Design the deck that joins a pallet truck's turning drive column to its frame. One per truck, 100 a year, indoors.

Datum: steering axis, deck underside; x right, y rearward, mm.

- Slewing ring below: 240 outside, twelve M8 threads on 217, first at 15°. A 186 flange turns above it, through the deck. Load 11 kN upward.
- Welded neighbours: front plate, inner face y = -210, inner corners R116; 8 mm bulkhead on top, front face y = 117; two 8 mm lower walls underneath, in line with the bulkhead, from x = ±175 out to the side walls; two cylinder feet on top, x = ±34 to ±49, back to y = 186, pressing down with 28.5 kN. A drift must pass at (-41.5, 160).
- Fork frame rises at y = 200.
- Steering motor at (-153, 0): 62 nose, four M6 on a 60 square. Encoder at (132.5, -76.5): 62 nose, two M6 40 either side, along 60°. The pinions of both mesh with a gear on the steering axis, below the deck.
- M6 also at (±13, -160), (±267, -160), (-170, -77).
- Side walls at x = ±352; leave 30 for cables. Cable bunches pass at (±250, -95).

The deck carries the wheel's 11 kN upward and the cylinder's 28.5 kN downward, so it is one 15 mm plate of S235, laser-cut and drilled. It welds readily to its neighbours.

A laser edge is too coarse to locate the slewing ring. A seat 240.2 in diameter and 3 deep is milled into the underside once the bulkhead and cylinder feet are welded on, so their distortion is cut away. That leaves 12 mm under the twelve M8 screws. The 192 bore clears the turning flange by 3 all round.

The two 62 holes hold the steering motor and the encoder at their gears' centres, 153 from the steering axis, so a laser edge is too coarse there as well. They are cut 2 undersize and bored to 62 H7 in the same set-up as the seat.

The sides stop at x = ±315, which leaves 37 for cables, and the front corners follow the frame's curve. Only a tongue 120 wide runs back to y = 190, under the cylinder feet. It stays 10 clear of the rising fork frame, and the rest of the rear edge stays 25 clear.

The M6 threads are cut straight into the plate, which saves nuts underneath. Two 40 holes pass the cable bunches, and a 9 hole passes the drift.

The part in build123d (millimetres):

```python
"""Deck. The steering axis stands at y = 15 here, so y is 15 more than in the brief; z = 0 is the underside."""

import math
from collections import namedtuple
from build123d import *

CLEAR = {3: 3.4, 4: 4.5, 5: 5.5, 6: 6.6, 8: 9, 10: 11, 12: 13}  # clearance holes
LEAD_IN = 0.5


def grid(us, vs):
    return [(u, v) for u in us for v in vs]


def both(u, middle=0):
    return (middle - u, middle + u)


def row(count, pitch):
    return [(k + 0.5 - count / 2) * pitch for k in range(count)]


def circle_of(count, diameter, first=0, centre=(0, 0)):
    turns = [math.radians(first + 360 * k / count) for k in range(count)]
    return [(centre[0] + diameter / 2 * math.cos(a), centre[1] + diameter / 2 * math.sin(a)) for a in turns]


def moved(points, by):
    return [(u + by[0], v + by[1]) for u, v in points]


def polar(origin, length, degrees):
    return (origin[0] + length * math.cos(math.radians(degrees)), origin[1] + length * math.sin(math.radians(degrees)))


HALF = 360
FRAME_T = 8
INSIDE = HALF - FRAME_T
SKIRT_FRONT = -203
SKIRT_REAR = 190
SKIRT_R = 124
DECK_Z, DECK_T, DECK_HALF, TONGUE_HALF, TONGUE_REAR = 333, 15, 315, 60, 205  # cables pass beside the deck; its tongue carries the cylinder
BULKHEAD_Y = 132
LUG_T = 15
AXIS_Y = 15
AXIS = (0, AXIS_Y)
CASE_TOP = 284
MODULE = 3
GEAR_TEETH = 84
PINION_TEETH = 18
GEAR_H = 24
GEAR_CENTRES = MODULE * (GEAR_TEETH + PINION_TEETH) / 2
PINION = (-GEAR_CENTRES, AXIS_Y)
NOSE_D = 62
RING_OD = 240
RING_W = 28
RING_Z, RING_PILOT = CASE_TOP + GEAR_H, RING_OD + 0.2
OUTER_HOLES = circle_of(12, 217, 15)
FLANGE_D = 186
FLANGE_Z = RING_Z + RING_W
SERVO_HOLES = grid(both(30), both(30))
ANGLE_TURN = 150
ANGLE_EAR = 40
ANGLE_AT = polar(AXIS, GEAR_CENTRES, 180 + ANGLE_TURN)
ANGLE_SCREWS = circle_of(2, 2 * ANGLE_EAR, 90 + ANGLE_TURN, ANGLE_AT)
WELD_PLAY = 3  # at each side of the cylinder's eye, between its two feet
RAM_Y = 175
RAM_EYE = 62
RAM_LUG_IN = RAM_EYE / 2 + WELD_PLAY
RAM_LUG_MID = RAM_LUG_IN + LUG_T / 2
Module = namedtuple("Module", "at size sockets studs", defaults=[()])  # middle on its wall; width, height and depth; keyed sockets and power studs, from the middle
EAR = 14
JUNCTION, SAFETY = (Module((x, -145), (240, 70, 45), grid(row(9, 26), row(2, 32))) for x in both(140))
ON_DECK = (JUNCTION, SAFETY)
HORN, DECK_DUCTS = (-170, -62), grid(both(250), (-80,))


def plane_z(z):
    return Plane.XY.offset(z)


def on(plane, points, flip=False):
    """Places at points of a plane, with z along its normal, or against it."""
    return [plane.location * Pos(*p) * Rot(180 * flip, 0, 0) for p in points]


def outline(*corners):
    """A face from corners (u, v) or (u, v, radius)."""
    points, edges, ends = [Vector(c[0], c[1]) for c in corners], [], []
    for k, corner in enumerate(corners):
        p, r = points[k], corner[2] if len(corner) > 2 else 0
        a, b = (points[k - 1] - p).normalized(), (points[(k + 1) % len(points)] - p).normalized()
        half = math.acos(max(-1, min(1, a.dot(b)))) / 2
        ends.append((p + a * (r / math.tan(half)), p + b * (r / math.tan(half))))
        edges.append([Edge.make_three_point_arc(ends[k][0], p + (a + b).normalized() * (r / math.sin(half) - r), ends[k][1])] if r else [])
    for k in range(len(corners)):
        start, end = ends[k][1], ends[(k + 1) % len(corners)][0]
        if (end - start).length > 1e-6:
            edges[k].append(Edge.make_line(start, end))
    face = Face(Wire([e for run in edges for e in run]))
    return face if face.normal_at().Z > 0 else -face


def rectangle(u0, u1, v0, v1, r=0):
    return outline((u0, v0, r), (u1, v0, r), (u1, v1, r), (u0, v1, r))


def nosed(half, front, rear, r, rear_r=0):
    """A plan with round front corners."""
    return outline((-half, rear, rear_r), (-half, front, r), (half, front, r), (half, rear, rear_r))


CUT, KEEP = Mode.SUBTRACT, Mode.INTERSECT


def block(x0, x1, y0, y1, z0, z1, r=0, mode=Mode.ADD):
    extrude(plane_z(z0) * rectangle(x0, x1, y0, y1, r), z1 - z0, mode=mode)


def rounds(d, points, start, end, plane=Plane.XY, mode=Mode.ADD):
    """Cylinders from start to end along a plane's normal."""
    with Locations(*on(plane.offset((start + end) / 2), points)):
        Cylinder(d / 2, abs(end - start), mode=mode)


def holes(d, points=((0, 0),), start=-4000, end=4000, plane=Plane.XY):
    rounds(d, points, start, end, plane, CUT)


def turned(*profile, mode=Mode.ADD, place=Location()):
    """Revolves corners (radius, z) about z."""
    revolve(place * (Plane.XZ * outline(*profile)), Axis.Z.located(place), mode=mode)


def ear_holes(*units):
    """The screws of bought units: one in each ear, or two if it is wide. Units on the deck have their ears at the ends."""
    points = []
    for unit in units:
        (u, v), (w, h, _) = unit.at, unit.size
        points += grid(both(w / 2 + EAR / 2, u), (v,)) if unit in ON_DECK else grid(both(w / 2 - 15, u) if w > 120 else (u,), both(h / 2 + EAR / 2, v))
    return points


with BuildPart() as deck:
    extrude(nosed(INSIDE, SKIRT_FRONT + FRAME_T, SKIRT_REAR, SKIRT_R - FRAME_T + 1), DECK_T)
    block(*both(DECK_HALF), SKIRT_FRONT, SKIRT_REAR, 0, DECK_T, mode=KEEP)
    block(*both(TONGUE_HALF), BULKHEAD_Y, TONGUE_REAR, 0, DECK_T, 5)
    holes(FLANGE_D + 6, [AXIS])
    r, depth = RING_PILOT / 2, FLANGE_Z - DECK_Z
    turned((0, 0), (r + LEAD_IN, 0), (r, LEAD_IN), (r, depth), (0, depth), mode=CUT, place=Pos(*AXIS))  # seat and pilot of the slewing ring
    holes(CLEAR[8], moved(OUTER_HOLES, AXIS))
    holes(CLEAR[8], [(-RAM_LUG_MID, RAM_Y)])  # a drift drives the cylinder's cross pin out from here
    holes(NOSE_D, [PINION, ANGLE_AT])
    holes(6, moved(SERVO_HOLES, PINION) + ANGLE_SCREWS + ear_holes(*ON_DECK) + [HORN])
    holes(40, DECK_DUCTS)

result = deck.part
```
